The link between a welding robot's shoulder and elbow, axes 780 mm apart and parallel. Zero is the shoulder gearbox's output face; outboard is positive.

- Shoulder output: 170 mm across, twenty M10 threads on 142 mm, hollow and full of oil. Peak 2,900 N m.
- Elbow output: face at −18 mm, 124 mm across, eighteen M8 threads on 100 mm, closed. Peak 1,400 N m.
- Shoulder stops: two 36 mm buffers, 165 mm from the axis, ending at −14 mm. They stand 20° either side of the line opposite the link's mid-travel. The link must meet them 127° each way.
- Elbow stop: one 48 mm buffer on the forearm's housing, 116 mm from the elbow axis, ending at −17 mm. At mid-travel it points away from the shoulder. Contact comes about 158° each way.
- A cable harness enters outboard near the shoulder and leaves near the elbow, in 35 mm conduits. Its earth wire ends on the link, on an M5 screw. The cell's hoses are tied to two saddles on the link's side, each on an M5 screw.
- Zeroing: at each joint a sprung pin in an M8 cartridge is pushed into a V notch on the other body. The link holds the shoulder's cartridge, 145 mm from the axis on the side away from the elbow, and the notch's land is at −3 mm. For the elbow the link has the notch, 108 mm from that axis toward the shoulder, on a land at −38 mm.

800 a year, in a welding shop.

Stiffness and crash loads decide the material. Ductile iron is more than twice as stiff as aluminium, and the stops can be cast in one with the arm. Sand casting suits 800 a year.

The arm is a closed box with 7 mm walls, and the harness runs inside it. At its narrowest it is 112 mm wide, and the full 2,900 N m there would give about 40 MPa in bending. It widens to 194 mm at the shoulder.

Each end has a 4 mm recess that centres on the gearbox. The screws go in from outboard through deep pockets. An O-ring groove at the shoulder keeps the oil in.

Two horns reach 30 mm inboard of the shoulder face and overlap their buffers by 16 mm. A horn 40 mm wide at its root does the same at the elbow, with 19 mm of overlap. The pads for the conduit holders slope by 25°, which aims the conduits out of the pockets. One core forms the room and both pockets.

CAD program (CadQuery, mm):

```python
"""Link arm. z runs from the shoulder's axis, A2, to the elbow's, A3, and y points outboard. The shoulder gearbox's output face, the brief's zero, is at y = 112."""

import math
import cadquery as cq

PITCH = {5: 0.8, 6: 1, 8: 1.25}
STOCK = 3  # on the machined faces of castings
DRAFT = 2
WIDE = 0.03  # on seats over 100, which are milled, being too large for the boring head
O_RING_DEPTH, O_RING_GROOVE = 0.77, 1.35  # in cords
RUN_OUT = 3  # pitches of drilled hole under a thread

LINK_L = 780
FACE_SEAL = (115, 3)
GAUGE_L = 20
GAUGE_PIN = 3
GAUGE_GAP = 3
GAUGE_REACH = GAUGE_L + GAUGE_PIN + GAUGE_GAP  # from a cartridge's seat to its land
PILOT_RECESS = 4
SEAT_2 = 58
GAUGE_2_R = 145
LINK_ROWS = [(0, 97, 124, 130, 208), (80, 96, 122, 130, 211), (135, 91, 114, 130, 212), (195, 83, 97, 129, 212), (260, 75, 93, 127, 211), (390, 62, 93, 119, 206),
             (500, 56, 93, 113, 200), (600, 56, 95, 110, 194), (690, 66, 99, 108, 187), (LINK_L, 76, 102, 107, 176)]
LINK_PARTING, LINK_WALL = 152, 7
HUB_2 = SEAT_2 + 54  # the carriers' faces
SEAT_3 = 55
HUB_3 = SEAT_3 + 39
HORN = [(72, 136, 5), (48, 196, 5), (34, 186, 5), (50, 132, 5)]  # x, z of a stop horn's tip
HORN_TIP, HORN_ROOT = 82, [(80, 128, 8), (64, 216, 8), (8, 190, 10), (30, 126, 8)]
LINK_POCKETS = [(0, 83, -83, 142, HUB_2 + 26), (LINK_L, 60, -130, 60, HUB_3 + 22)]  # centre, half width, from, to, floor
CONDUIT_SPOTS = [(-23, 0), (23, 0)]
CONDUIT_TILT = 25
LINK_CLAMPS = [(147, 101, CONDUIT_TILT), (127, LINK_L - 79, -CONDUIT_TILT)]  # y, z, tilt: sloping pads aim the conduit out of each pocket
LINK_PADS = [(215, 200), (197, 600)]  # y, z
GAUGE_2 = (109 + GAUGE_REACH, -GAUGE_2_R)
SADDLES = [(-68, 194, 296), (-69, 168, 748)]
STOP_3_R, HORN_3_HALF = 108, 20  # the horn meets its buffer 1.5 degrees past each end of A3's range
LAND_3_Y, LAND_3_Z = 74, LINK_L - STOP_3_R  # the tip of the stop horn of A3
LINK_EARTH = (HUB_3 + 26, LINK_L)


def outboard(y, z, tilt=0):
    """A workplane that faces +Y, tilted about x."""
    a = math.radians(tilt)
    return cq.Workplane(cq.Plane((0, y, z), (1, 0, 0), (0, math.cos(a), math.sin(a))))


def polar(r, angle):
    return r * math.cos(math.radians(angle)), r * math.sin(math.radians(angle))


def box(x0, y0, x1, y1, r):
    return [(x0, y0, r), (x1, y0, r), (x1, y1, r), (x0, y1, r)]


def outline(plane, corners):
    """A closed wire round corners (x, y) or (x, y, r), where r rounds."""
    moves = []  # end, middle of an arc
    for (x, y, *r), before, after in zip(corners, corners[-1:] + corners, corners[1:] + corners[:1]):
        if not r:
            moves.append(((x, y), None))
            continue
        here = complex(x, y)
        back, on = complex(*before[:2]) - here, complex(*after[:2]) - here
        back, on = back / abs(back), on / abs(on)
        half = math.acos(max(-1, (back / on).real)) / 2
        reach = r[0] / math.tan(half)
        middle = here + (back + on) / abs(back + on) * r[0] * (1 / math.sin(half) - 1)
        start, end = here + back * reach, here + on * reach
        moves += [((start.real, start.imag), None), ((end.real, end.imag), (middle.real, middle.imag))]
    path = plane.moveTo(*moves[0][0])
    for end, middle in moves[1:]:
        path = path.threePointArc(middle, end) if middle else path.lineTo(*end)
    return path.close()


def even(rows, count):
    """Rows at even steps, on curves that pass through the given ones and never overshoot them."""
    steps = [math.hypot(b[0] - a[0], b[1] - a[1]) for a, b in zip(rows, rows[1:])]
    rates = [[(v - u) / h for u, v in zip(a, b)] for a, b, h in zip(rows, rows[1:], steps)]
    slopes = [rates[0], *([2 * p * q / (p + q) if p * q > 0 else 0 for p, q in zip(a, b)] for a, b in zip(rates, rates[1:])), rates[-1]]
    out = []
    for i in range(count):
        s, k = i * sum(steps) / (count - 1), 0
        while k < len(steps) - 1 and s > steps[k]:
            s, k = s - steps[k], k + 1
        t, h = s / steps[k], steps[k]
        out.append([(1 + 2 * t) * (1 - t) ** 2 * a + t * (1 - t) ** 2 * h * p + t * t * (3 - 2 * t) * b + t * t * (t - 1) * h * q
                    for a, b, p, q in zip(rows[k], rows[k + 1], slopes[k], slopes[k + 1])])
    return out


def loft(wires):
    return cq.Workplane(obj=cq.Solid.makeLoft(wires))


def blend(body, shape, radius):
    """Adds a shape to a body, with a fillet where the two meet."""
    shells = [shape.val().Shells()[0], body.val().Shells()[0]]

    def meeting(edge):
        middle = cq.Vertex.makeVertex(*edge.positionAt(0.5).toTuple())
        return all(middle.distance(shell) < 0.01 for shell in shells)

    return body.union(shape).edges().filter(meeting).fillet(radius)


def tapped(plane, spots, d, depth, sink=None):
    """Tools for tapped holes. sink: a counterbore (d, height) above the plane."""
    r, low, end = d / 2, (d - PITCH[d]) / 2, depth + RUN_OUT * PITCH[d]
    profile = [(0, -end - low * math.tan(math.radians(20))), (low, -end), (low, -depth), (r, -depth)]
    if sink:
        profile += [(r, 0), (sink[0] / 2, 0), (sink[0] / 2, sink[1] + 1), (0, sink[1] + 1)]
    else:
        profile += [(r, 0.2), (0, 0.2)]
    hole = cq.Workplane("XZ").polyline(profile).close().revolve(360, (0, 0, 0), (0, 1, 0)).val()
    return plane.pushPoints(spots).eachpoint(lambda spot: hole.moved(spot), True)


def oval(y, z, half, start, end):
    """A smooth section, widest at z."""
    points = [(half * u, (end if v > 0 else -start) * v) for u, v in (polar(1, 90 + 15 * k) for k in range(24))]
    return cq.Workplane("XZ", origin=(0, y, z)).spline(points, periodic=True, parameters=list(range(25)), makeWire=True).val()


def link_section(z, half, ridge, corner, face, wall=0):
    half, lean = half - wall, math.tan(math.radians(DRAFT))
    side = [(half - lean * (LINK_PARTING - corner), corner + wall, 14 - wall), (half, LINK_PARTING), (half - lean * (face - LINK_PARTING), face - wall, 11 - wall)]
    corners = [(0, ridge + wall, 24), *side, *[(-c[0], *c[1:]) for c in side[::-1]]]
    return outline(cq.Workplane("XY", origin=(0, 0, z)), corners).val()


def link_body():
    (z0, r0, *low), (z1, r1, *top) = LINK_ROWS[0], LINK_ROWS[-1]
    turns = (15, 25, 35, 45, 55, 65, 78)
    rows = [(z0 - polar(r0, a)[0], polar(r0, a)[1], *low[:2], low[2] - polar(8, a)[0]) for a in turns] + LINK_ROWS
    rows += [(z1 + polar(r1, a)[0], polar(r1, a)[1], *top[:2], top[2] - polar(10, a)[0]) for a in turns[::-1]]
    link = loft([link_section(*row) for row in even(rows, 48)])

    for z, y, r, root_r, root in ((0, HUB_2, 92, 93, 140), (LINK_L, HUB_3, 70, 72, 120)):
        face = y - PILOT_RECESS - STOCK
        hub = outline(cq.Workplane("XY", origin=(0, 0, z)), [(0, face), (r, face, 2), (root_r, root), (0, root)])
        link = link.union(hub.revolve(360, (0, 0, 0), (0, 1, 0)))

    for s in (1, -1):  # stop horns of A2
        horn = loft([outline(cq.Workplane("XZ", origin=(0, y, 0)), [(s * x, z, r) for x, z, r in corners]).val()
                     for corners, y in ((HORN, HORN_TIP), (HORN_ROOT, 134))])
        link = blend(link, horn.faces("<Y").edges().fillet(3.5), 4)

    # stop horn of A3
    horn = outline(cq.Workplane("XZ", origin=(0, LAND_3_Y + 30, LAND_3_Z)), box(-HORN_3_HALF, -11, HORN_3_HALF, 11, 5)).extrude(28, taper=2 * DRAFT)
    link = link.union(horn.faces("<Y").edges().fillet(2))
    # land for its notch
    link = link.union(outline(cq.Workplane("XZ", origin=(0, LAND_3_Y + 3, LAND_3_Z)), box(-9, -6.5, 9, 6.5, 3)).extrude(3 + STOCK, taper=2 * DRAFT))

    for y, z in LINK_PADS:
        corners = [(-27, -14, 7), (0, -5, 12), (27, -14, 7), (27, 14, 7), (0, 5, 12), (-27, 14, 7)]
        link = link.union(outline(outboard(y - 7, z), corners).extrude(7, taper=4 * DRAFT))
    y, z = GAUGE_2
    return link.union(outline(outboard(y - 22, z), [(-40, -68), (40, -68), (0, 26, 11)]).extrude(25))


def sloping_pad(y, z, tilt):
    pad = outline(outboard(y - 40, z), box(-33, -18, 33, 18, 6)).extrude(52, taper=DRAFT)
    return pad.cut(outboard(y, z, tilt).rect(100, 100).extrude(50))


def link_room():
    """The cable way and the two screw pockets."""
    room = loft([link_section(*row, LINK_WALL) for row in even(LINK_ROWS, 27) if 85 < row[0] < 700])
    for z, half, start, end, floor in LINK_POCKETS:
        room = room.union(loft([oval(y, z, half + e, start - e, end + e) for y, e in ((floor, 0), (240, 4))]))
    for clamp in LINK_CLAMPS:
        room = room.cut(sloping_pad(*clamp))
    y, z = LINK_EARTH
    return room.cut(outboard(y - 5, z).circle(7).extrude(5 + STOCK))


def machine(link):
    """Faces and bores one by one, then all the holes."""
    # the carriers' faces and pilots
    for z, hub, out_d in ((0, HUB_2, 170), (LINK_L, HUB_3, 124)):
        seat, rim, face = (out_d + WIDE) / 2, out_d / 2 + 11, hub - PILOT_RECESS
        link = link.cut(
            cq.Workplane("XY", origin=(0, 0, z))
            .polyline([(0, hub), (seat, hub), (seat, face + 1), (seat + 1, face), (rim, face), (rim, face - STOCK - 1), (0, face - STOCK - 1)])
            .close()
            .revolve(360, (0, 0, 0), (0, 1, 0))
        )

    # for an O-ring inside the ring of screws
    d, cord = FACE_SEAL
    depth = O_RING_DEPTH * cord
    link = link.cut(cq.Workplane("XZ", origin=(0, HUB_2 + depth, 0)).circle(d / 2 + O_RING_GROOVE * cord).circle(d / 2).extrude(depth + 1))

    # the land of A3 and its notch, a 90 degree V right across, for a gauge pin
    link = link.cut(cq.Workplane("XZ", origin=(0, LAND_3_Y, LAND_3_Z)).circle(20).extrude(STOCK + 1))
    link = link.cut(cq.Workplane("XY", origin=(0, LAND_3_Y, LAND_3_Z - 14)).polyline([(0, 1.5), (1.7, -0.2), (-1.7, -0.2)]).close().extrude(28))

    # the carriers' screws: ring radius, start, count, clearance, depth, then the spotface and where it starts
    for z, hub, r, start, count, d, depth, spot_d, top in (
        (0, HUB_2, 71, 9, 20, 11, 28, 18, HUB_2 + 30),
        (LINK_L, HUB_3, 50, 10, 18, 9, 24, 15, HUB_3 + 26),
    ):
        link = link.cut(cq.Workplane("XZ", origin=(0, top, z)).polarArray(r, start, 360, count).circle(spot_d / 2).extrude(6))
        link = link.cut(cq.Workplane("XZ", origin=(0, hub, z)).polarArray(r, start, 360, count).circle(d / 2).extrude(-depth))

    link = link.cut(tapped(outboard(*LINK_EARTH), [(0, 0)], 5, 12, (18, 4)))
    for clamp in LINK_CLAMPS:
        link = link.cut(tapped(outboard(*clamp), CONDUIT_SPOTS, 6, 15))
    for pad in LINK_PADS:
        link = link.cut(tapped(outboard(*pad), [(-16, 0), (16, 0)], 6, 13))
    link = link.cut(tapped(outboard(*GAUGE_2), [(0, 0)], 8, 27, (16, 4)))
    for saddle in SADDLES:
        link = link.cut(tapped(cq.Workplane("ZY", origin=saddle), [(0, 0)], 5, 13, (17, 10)))
    return link


link_casting = link_body().cut(link_room())
result = machine(link_casting)
```
